This gear passes the base motor's torque to the hollow input of a robot's reducer, at a speed ratio of 3.2. The motor's pinion has 30 teeth of module 3, is 25 mm wide, and runs 189 mm from the gear's axis with up to 66 N m at about 3,300 rpm. Taking the input's flange as datum, the pinion reaches from 1 mm below to 24 mm above it; the input offers a 106 mm spigot and six M8 threads on a 126 mm circle. The room is 316 mm in diameter and closes 28 mm above the flange. It runs in grease that is renewed at services. Gear flanks can't be ground after hardening, and 2,000 gears are made a year.

A ratio of 3.2 to a 30-tooth pinion asks for 96 teeth, and (30 + 96) × 3 / 2 gives the 189 mm centres. The tips then measure 294 mm, inside the 316 mm room.

The blank is turned from a 16MnCr5 ring, hobbed and case hardened. The flanks stay as quenched, so 0.15 mm is taken off the tooth thickness for growth and run-out. Only the 106 mm bore and the face that sits on the flange are ground, in one chucking, because the bore centres the gear and the face holds it square.

The face is 22 mm wide, so the pinion overlaps it on both sides. The tooth force is 66 / 0.045 = 1.5 kN, which bends the teeth to about 50 MPa. Inside the rim a recess 260 mm wide and 10 mm deep leaves a 12 mm web. It saves weight, and the 8 mm screw heads sink into it below the top of the teeth.

The part in FreeCAD (millimetres):

```python
"""Centre gear. The input's flange, on which it sits, lies at z = 339."""

import math
import FreeCAD as App
import Part
from FreeCAD import Vector


def polar(radius, angle):
    return Vector(radius * math.cos(math.radians(angle)), radius * math.sin(math.radians(angle)), 0)


def circle(d, count):
    return [polar(d / 2, k * 360 / count) for k in range(count)]


# Spur teeth, and what comes off their thickness for backlash
module = 3
count = 96
start = 339
end = 361
thinned = 0.05  # in modules
play = round(thinned * module, 2)

tips = module * (count + 2)
bore = 106
recess = 260
seat = start + 12
edge = 0.5


def flank(module, count, low, high, play, angle=20):
    """Points (radius, degrees from the middle of the gap) up an involute flank; low and high in modules from the pitch circle."""
    pitch = module * count / 2
    base = pitch * math.cos(math.radians(angle))

    def roll(r):
        a = math.acos(min(base / r, 1))
        return math.tan(a) - a

    radii = [pitch + module * (low + (high - low) * k / 6) for k in range(7)]
    return [(r, math.degrees((math.pi * module / 2 + play) / (2 * pitch) + roll(r) - roll(pitch))) for r in radii]


def flanks(count, side):
    """All flanks in turn, anticlockwise, with a tooth on +x."""
    return [[polar(r, (k - s / 2) * 360 / count + s * a) for r, a in side[::s]] for k in range(count) for s in (1, -1)]


def toothed_outline(count, side):
    sides = flanks(count, side)
    edges = []
    for points, following in zip(sides, sides[1:] + sides[:1]):
        curve = Part.BSplineCurve()
        curve.interpolate(points)
        edges.append(curve.toShape())
        edges.append(Part.LineSegment(points[-1], following[0]).toShape())
    return Part.Face(Part.Wire(edges))


# The (radius, station) outline of the turned form, with its outside corners chamfered
profile = [
    (tips / 2 - edge, start), (tips / 2, start + edge),
    (tips / 2, end - edge), (tips / 2 - edge, end),
    (recess / 2 + edge, end), (recess / 2, end - edge),
    (recess / 2, seat),
    (bore / 2 + edge, seat), (bore / 2, seat - edge),
    (bore / 2, start + edge), (bore / 2 + edge, start),
]
outline = Part.makePolygon([Vector(r, 0, z) for r, z in profile + profile[:1]])
blank = Part.Face(outline).revolve(Vector(0, 0, 0), Vector(0, 0, 1), 360)
blank.rotate(Vector(0, 0, 0), Vector(0, 0, 1), 180 / count)  # the seam lies in a gap between teeth

toothed = toothed_outline(count, flank(module, count, -1.25, 1.02, play))
toothed.translate(Vector(0, 0, start - 1))
toothed = toothed.extrude(Vector(0, 0, end - start + 2))
gear = blank.common(toothed)

# Clearance holes for the M8 socket screws
holes = [Part.makeCylinder(9 / 2, seat - start + 1.5, p + Vector(0, 0, start - 1)) for p in circle(126, 6)]
gear = gear.cut(Part.makeCompound(holes))

result = gear
Part.show(result)
```
